Two steel tubes run up behind the wearer of a lifting frame. They are 15.875 mm across, parallel, with their axes 41 mm apart. A two-piece clamp ties them together and carries the back plate and harness. The front half exists. You are designing the rear half.

Use the plane through both tube axes as datum. The front half stops 0.75 mm ahead of it. One M6 button-head screw, 30 mm long, passes midway between the tubes; its head sits on your part and its nut is in the front half, starting 6 mm ahead of the datum. The clamp must grip both tubes without sliding, and must hold if the plate is pulled forward with 275 N.

Clothing and hands brush against it. Sixty a year.

One small block with two grooves, 60 times a year, doesn't pay for a mould, so it is printed in PA12 powder and used as it comes out.

It is 72 mm wide, which leaves 7.6 mm of face outside each tube, and 22 mm high. Its front face stops 0.75 mm behind the tubes' plane. With the other half that makes a 1.5 mm gap, so the screw squeezes the tubes and not block against block. The grooves have the tubes' own diameter and hold them over nearly half their girth.

The rear face is 14 mm behind the plane, which lets the 30 mm screw reach 16 mm past it, right through the nut. If 275 N pulls on the clamp, each tube takes half, 20.5 mm from the screw: 2.8 N m. The section beside the 6.6 mm hole is 15.4 × 13.25 mm, so this pull alone makes about 6 MPa, low for nylon; the screw's squeeze comes on top, and is the greater part. The 9 N m usual for an M6 screw would give some 7.5 kN and 170 MPa here, and break the block. So the screw gets only 1 N m beyond the nut's running torque. That is about 830 N, or 19 MPa, which makes 25 MPa in all against the 42 that the nylon bears; at a friction of 0.2 it then takes some 330 N to slide the clamp along the tubes. The four corner edges that run front to back are chamfered by 0.8 mm, so that they catch less on clothing.

The part in OpenSCAD (millimetres):

```openscad
// Back clamp cap.

$fn = 96;

TUBE_D = 15.875;
EDGE = 0.8;
BOOM_HALF = 20.5;
BACK_CLAMP_W = 72;
BACK_CLAMP_H = 22;
BACK_CLAMP_T = 14;
CLAMP_GAP = 1.5;
CLEAR_6 = 6.6;
eps = 0.01;

toward = -1;

// A hole from the origin along +z, with a lead-in.
module bore(d, depth, lead = 0.5) {
    translate([0, 0, -eps])
        cylinder(d = d, h = depth + eps);
    if (lead > 0)
        translate([0, 0, -eps])
            cylinder(r1 = d / 2 + lead + eps, r2 = d / 2, h = lead + eps);
}

module chamfered_rectangle(w, h, c) {
    hull() {
        square([w - 2 * c, h], center = true);
        square([w, h - 2 * c], center = true);
    }
}

difference() {
    translate([toward * (BACK_CLAMP_T + CLAMP_GAP / 2) / 2, 0, 0])
        rotate([90, 0, 90])
            linear_extrude(BACK_CLAMP_T - CLAMP_GAP / 2, center = true)
                chamfered_rectangle(BACK_CLAMP_W, BACK_CLAMP_H, EDGE);

    for (y = [-BOOM_HALF, BOOM_HALF])
        translate([0, y, 0])
            cylinder(d = TUBE_D, h = 2 * BACK_CLAMP_H, center = true);

    translate([toward * BACK_CLAMP_T, 0, 0])
        rotate([0, -toward * 90, 0])
            bore(CLEAR_6, BACK_CLAMP_T, lead = 0.3);
}
```
